- Bends nicked glass until it breaks; a passing cam decides when.
- Datum, mm: underside of the slide that carries it, and the slide's hanging screw, with the anvil dropped. x across the fibre, y along it from the blade's plane.
- Slide: x −2 to 12.2, 4.6 wide, 2.7 thick; 2.0 hole at x 4, M2 thread at x 10. A spring, 2.56 inside, stands on it round the hole.
- Rubber pad, 7.2 × 3: top at z −1.7, centre x 4.1.
- Cam: top z −3.9, y −3.3 to −1.3. It must hold the anvil 1.4 up, and runs out toward −x past x −2.
- Glass at x 1.55 and 4.9, z −2.7. Blade within y ±1; clamps beyond y ±5.
- 0.6 N on the cam, sliding dry, 40,000 times. 20,000 a year.

The cam lies beside the blade and below the glass, so the anvil needs a finger that reaches down past both. Because the finger slides dry, the piece is stainless 420, metal injection moulded and hardened.

- The finger's tip is at z −5.3, 1.4 mm below the cam's top, so the cam lifts the anvil by 1.4 mm.
- It spans x −2 to 0.9 and y −3.3 to −1.6. That leaves 0.6 mm to the nearer glass and 0.6 mm to the blade. It also puts the finger nearly under the hanging screw, so the cam's push tilts the slide little.
- The plate is 1.7 mm thick, which puts the pad at its height, and 4.4 mm wide.
- A 1.95 mm peg passes through the slide and stands 1 mm above it. It locates the anvil and centres the spring.
- One M2 screw, through a 2.2 mm hole, holds it.

The part in FreeCAD (millimetres):

```python
"""Anvil, dropped. The brief's datum lies at x 33.8, z 29.7 here; y is the same. The stem is the slide's hanging screw."""

import math

import FreeCAD as App
import Part
from FreeCAD import Vector

ANVIL_X, ANVIL_Y, ANVIL_Z, ANVIL_TOP = (31.8, 46), 2.3, 28, 29.7
ANVIL_SCREW_X = 43.8
FINGER_Z = 24.4
STEM_X = 33.8
SLIDE_TOP = 32.4
ANVIL_PEG_X = 37.8
RAIL_Y = -14
BLOCK_H = 6
CARRIAGE_Y = (RAIL_Y + BLOCK_H, -3.3)


def rounded_rect(xa, xb, ya, yb, r, z):
    centres = [(xb - r, yb - r), (xa + r, yb - r), (xa + r, ya + r), (xb - r, ya + r)]
    arcs = [
        Part.makeCircle(r, Vector(x, y, z), Vector(0, 0, 1), 90 * i, 90 * (i + 1))
        for i, (x, y) in enumerate(centres)
    ]
    edges = []
    for arc, following in zip(arcs, arcs[1:] + arcs[:1]):
        start = arc.valueAt(arc.LastParameter)
        end = following.valueAt(following.FirstParameter)
        edges += [arc, Part.LineSegment(start, end).toShape()]
    return Part.Wire(edges)


(x0, x1), w = ANVIL_X, ANVIL_Y - 0.1
outline = [(x0, -w), (x1 - 1, -w), (x1, 1 - w), (x1, w - 1), (x1 - 1, w), (x0, w), (x0, -w)]
anvil = Part.Face(Part.makePolygon([Vector(x, y, ANVIL_Z) for x, y in outline])).extrude(
    Vector(0, 0, ANVIL_TOP - ANVIL_Z)
)
end_edges = [
    e for e in anvil.Edges if e.BoundBox.ZLength > 1 and abs(e.CenterOfMass.x - x0) < 0.01
]
anvil = anvil.makeFillet(1.2, end_edges)

# locates it, and the spring
peg = Part.makeCylinder(1.95 / 2, SLIDE_TOP + 1 - ANVIL_TOP, Vector(ANVIL_PEG_X, 0, ANVIL_TOP))

# the finger that rides on the cam
finger_y = (CARRIAGE_Y[1], -1.6)
finger_top = ANVIL_Z + 0.8
inset = (finger_top - FINGER_Z) * math.tan(math.radians(0.5))
finger = Part.makeLoft(
    [
        rounded_rect(x0, x0 + 2.9, finger_y[0], finger_y[1], 0.3, finger_top),
        rounded_rect(
            x0 + inset,
            x0 + 2.9 - inset,
            finger_y[0] + inset,
            finger_y[1] - inset,
            0.3 - inset,
            FINGER_Z,
        ),
    ],
    True,  # solid
    True,  # ruled
)

screw_hole = Part.makeCylinder(2.2 / 2, 2, Vector(ANVIL_SCREW_X, 0, ANVIL_Z))

# clears the stem's tip
stem_recess = Part.makeCylinder(2.4 / 2, 0.8, Vector(STEM_X, 0, ANVIL_TOP), Vector(0, 0, -1))

result = anvil.fuse(peg).fuse(finger).cut(screw_hole).cut(stem_recess).removeSplitter()
Part.show(result)
```
